- What it does: seats a battery against the underside of a quadcopter's lower plate, so that the pack neither slides nor touches metal.
- The plate's seat is 36 mm wide and 117 mm long. Measured from its middle, it has a 28 mm round opening at the centre and two openings, 25 wide and 32 long, centred 38 mm fore and aft.
- Four screw heads, 5.7 mm across, stand 0.65 mm proud of the plate on a 38 mm square about the same middle.
- Two 20 mm straps, 86 mm apart, pull pack and payload (2.5 kg together) up against the pad.
- Used outdoors: sun, dust, damp grass, frequent battery changes.
- The aircraft should stay as light as possible.
- 3,000 a year.

Grip and stand-off decide this part. EPDM rubber grips the pack and stands up to sun and damp. At 2 mm thick it rises 1.35 mm beyond the screw heads, so the pack still clears them when the straps squeeze the rubber.

The outline fills the 36 x 117 mm seat, with 2 mm corners. The three openings repeat those of the plate, because rubber across a hole would add weight and carry nothing. The screw heads sit at the very edge of the seat, so their 7 mm clearance circles become open notches in the long sides, with 0.65 mm round each head.

The whole shape is flat, so one stroke of a steel-rule die cuts it from self-adhesive sheet. The adhesive holds it while the battery is off; in flight the straps press it home.

The model, in OpenSCAD:

```openscad
/*
Battery pad. Self-adhesive rubber. It stands 1.35 beyond the screws' heads, so that the pack touches nothing else.

The origin is the middle between the four motors, and y runs aft: the seat's middle lies at y = 6. The face at z = 2 sticks to the plate.
*/

$fn = 96;

STACK = 38;  // square of the stack screws
STACK_Y = 6;  // its centre aft of the motors' centre
HEAD_RECESS_D = 6.4;
TRAY_W = 36;
TRAY_L = 117;
TRAY_HOLE = 28;
TRAY_WINDOW = [25, 32, 38];  // width, length, distance from the middle
PAD_T = 2;

module rounded_rectangle(width, length, r) {
    offset(r = r)
        square([width - 2 * r, length - 2 * r], center = true);
}

module stack_holes(d) {
    for (x = [-1, 1], y = [-1, 1])
        translate([x * STACK / 2, y * STACK / 2])
            circle(d = d);
}

module tray_windows() {
    circle(d = TRAY_HOLE);
    for (side = [-1, 1])
        translate([0, side * TRAY_WINDOW[2]])
            rounded_rectangle(TRAY_WINDOW[0], TRAY_WINDOW[1], 4);
}

translate([0, STACK_Y, 0])
    linear_extrude(height = PAD_T)
        difference() {
            rounded_rectangle(TRAY_W, TRAY_L, 2);
            stack_holes(HEAD_RECESS_D + 2 * 0.3);
            tray_windows();
        }
```
